- Lid of a 10.6 kg battery tub, removable for service.
- Datum: tub centre at rim height; x toward the front, mm. Tub outside 218 (x) × 204 (y).
- Back wall: two fixed Ø4 studs at y ±88, 7 below the rim, standing out 9.
- Front wall: two M4 threads at the same places. The cells begin 30 behind its inner face.
- An 8 mm foam sheet under the lid seals on the rim and holds the cells down. It should be squeezed to 6.
- A carrying strap lies on top, held by two M4 studs at y 0, 130 apart in x; about 55 N on each.
- No fastener may point at the cells from above or from the sides.
- Neighbouring batteries: 220 between centres in y; the next one's space begins at x −120. The ceiling is 31 above the rim.
- Splashing water; 240 a year.

The studs and threads are in the end walls, so the lid needs edges that reach down past them. I laser-cut it from 1 mm 5052-H32, bend up all four edges by 20 mm and anodise it black.

Inside it measures 218.6 × 204.6 mm, a 0.3 mm gap all round. The top's outer face ends 7 mm above the rim: 1 mm of sheet and 6 mm of squeezed foam. The end holes lie 14 mm from that face and so meet the studs 7 mm below the rim. They are 4.5 mm, which lets the back edge slip over the studs while the lid is tilted. It then swings down and takes two screws in front.

All four edges stop 2 mm short at each corner, so the bends don't collide. The open corners don't matter, as the foam seals on the rim inside them. The strap's studs are pressed into two 4 mm holes.

The model, in OpenSCAD:

```openscad
// Pack cover. Drawn upside down: the origin is the middle of the top's outer face, 7 mm above the tub's rim, and z points down into the tub. It hooks over the two studs in the back wall, swings down, and takes two M4 x 6 screws in front, which end 26 mm from the cells.

$fn = 96;
eps = 0.01;

CLEAR = 4.5;  // M4
PACK_L = 218;
PACK_W = 204;
PACK_T = 1;
PACK_LID_LEG = 20;
PACK_LID_GAP = 0.3;
LATCH_Y = 88;
LATCH_DOWN = 14;
STRAP_SPAN = 130;
STUD_HOLE = 4;

length = PACK_L + 2 * (PACK_LID_GAP + PACK_T);
width = PACK_W + 2 * (PACK_LID_GAP + PACK_T);

// Section of a sheet bent to a U, with an inside radius of one thickness.
module channel(width, leg, t) {
    difference() {
        translate([0, leg]) difference() {
            offset(r = 2 * t) square([width - 4 * t, 2 * leg - 4 * t], center = true);
            offset(r = t) square([width - 4 * t, 2 * leg - 4 * t], center = true);
        }
        translate([-width, leg]) square([2 * width, 2 * leg]);
    }
}

difference() {
    union() {
        rotate([90, 0, 90])
            linear_extrude(length - 4 * PACK_T, center = true)
                channel(width, PACK_LID_LEG, PACK_T);
        rotate([90, 0, 0])
            linear_extrude(width - 4 * PACK_T, center = true)
                channel(length, PACK_LID_LEG, PACK_T);
    }
    for (s = [1, -1]) {
        translate([s * STRAP_SPAN / 2, 0, -eps])
            cylinder(d = STUD_HOLE, h = PACK_T + 2 * eps);
        translate([0, s * LATCH_Y, LATCH_DOWN])
            rotate([0, 90, 0])
                cylinder(d = CLEAR, h = length + 2 * eps, center = true);
    }
}
```
